- Carries and drives one wheel of a sewer crawler. Positions are distances outward from the hull's centre plane.
- Two 12 × 28 × 8 ball bearings: one at 34.5 to 42.5 mm, one at 52 to 60 mm.
- Drive gear between them, bore 12.02 mm, outer face at 49.5 mm, on a 4 × 4 × 6 key.
- Seal sleeve, bore 12.03 mm, from 60 to 76.5 mm. It is pushed on from outside with a 1.5 mm O-ring in its bore.
- Wheel hub with a 10 mm hexagon from 76.5 to 87 mm, held by an M6 bolt in the axle's end.
- The bolt's 6 kN clamps hub, sleeve and the outer bearing's inner ring together.
- Worst loads: 235 N at the tyre's edge, at 92 mm, and 6.3 N m.
- Wet with sewage at the outer end; 600 a year.

The bolt's clamp needs something to pull against, so a 16 mm collar stands between gear and outer bearing. It is 2.5 mm thick, all the room there is, and 6 kN shears its root at about 65 MPa.

The rest is 12 mm for the bearings. At the outer bearing the wheel load gives 235 × 36 = 8.5 N m, or 50 MPa.

I turn it from 316 because its end stands in sewage. The seats are ground, and the keyseat and hexagon are milled. The hexagon is 9.93 mm across flats, so the hub slides on. It ends at 86.5 mm, half a millimetre short of the hub's seat, so the bolt clamps the hub and not the axle. A short cone behind it leads the sleeve's O-ring onto the 12 mm diameter without cutting it. The key sees 6.3 N m / 6 mm = 1,050 N, about 80 MPa on the shaft's side.

The part in build123d (millimetres):

```python
"""Axle."""

import math
from build123d import *

PITCH = {2: 0.4, 2.5: 0.45, 3: 0.5, 4: 0.7, 5: 0.8, 6: 1, 8: 1.25}
HEX_PLAY = 0.07
WHEEL_Y = 66
HUB_DISH = 10.5
HUB_SEAT = 21
HUB_HEX = 10
GEAR_FLOOR = 42.5
OUTER_BEARING_Y = 52
SPUR_Y = (43, 49.5)


def ring_of(radius, count, first=0):
    turns = [math.radians(first + 360 * k / count) for k in range(count)]
    return [(radius * math.cos(a), radius * math.sin(a)) for a in turns]


def section(*points):
    """Half section of a round piece from (radius, z); a third number chamfers that corner."""
    outline = []
    for before, (r, z, *edge), after in zip(points[-1:] + points[:-1], points, points[1:] + points[:1]):
        here = Vector(r, z)
        outline += [here + (Vector(*other[:2]) - here).normalized() * edge[0] for other in (before, after)] if edge else [here]
    return Face(Wire.make_polygon([(p.X, 0, p.Y) for p in outline]))


def turned(*points):
    return Solid.revolve(section(*points), 360, Axis.Z)


def cut(places, cutter):
    with Locations(*places):
        add(cutter, mode=Mode.SUBTRACT)


def drill_point(d):
    return d / 2 / math.tan(math.radians(70))


def tapped(size, depth, pitch=None):
    """Blind thread, drilled two pitches deeper."""
    pitch = pitch or PITCH[size]
    core, drilled = (size - pitch) / 2, depth + 2 * pitch
    return turned((0, 0), (size / 2, 0), (size / 2, -depth), (core, -depth), (core, -drilled), (0, -drilled - drill_point(2 * core)))


def hexagon(flats, low, high):
    """A hexagon with a flat on +x."""
    return Solid.extrude(Face(Wire.make_polygon([(x, y, low) for x, y in ring_of(flats / math.sqrt(3), 6, 30)])), (0, 0, high - low))


def hexagon_flats(flats, low, high):
    """What the mill takes away to leave that hexagon."""
    return Solid.make_cylinder(flats, high - low, Plane.XY.offset(low)) - hexagon(flats, low, high)


def keyseat(width, floor, low, high):
    """A round-ended slot along z, open toward +x."""
    with BuildSketch(Plane.YZ.offset(floor)) as slot:
        with Locations((0, (low + high) / 2)):
            SlotOverall(high - low, width, rotation=90)
    return Solid.extrude(slot.sketch.face(), (20, 0, 0))


inner_end = GEAR_FLOOR - 8

flats, end = WHEEL_Y + HUB_DISH - 0.5, WHEEL_Y + HUB_SEAT - 0.5
with BuildPart() as shaft:
    revolve(section((0, inner_end), (6, inner_end, 0.5), (6, SPUR_Y[1]), (8, SPUR_Y[1]), (8, OUTER_BEARING_Y), (6, OUTER_BEARING_Y), (6, flats - 1), (5.7, flats), (5.7, end, 0.7), (0, end)), Axis.Z)
    add(hexagon_flats(HUB_HEX - HEX_PLAY, flats, end), mode=Mode.SUBTRACT)
    add(keyseat(4, 3.5, GEAR_FLOOR - 2, GEAR_FLOOR + 8), mode=Mode.SUBTRACT)  # DIN 6885 key, square-ended
    cut([Pos(0, 0, end)], tapped(6, 14))

result = shaft.part
```
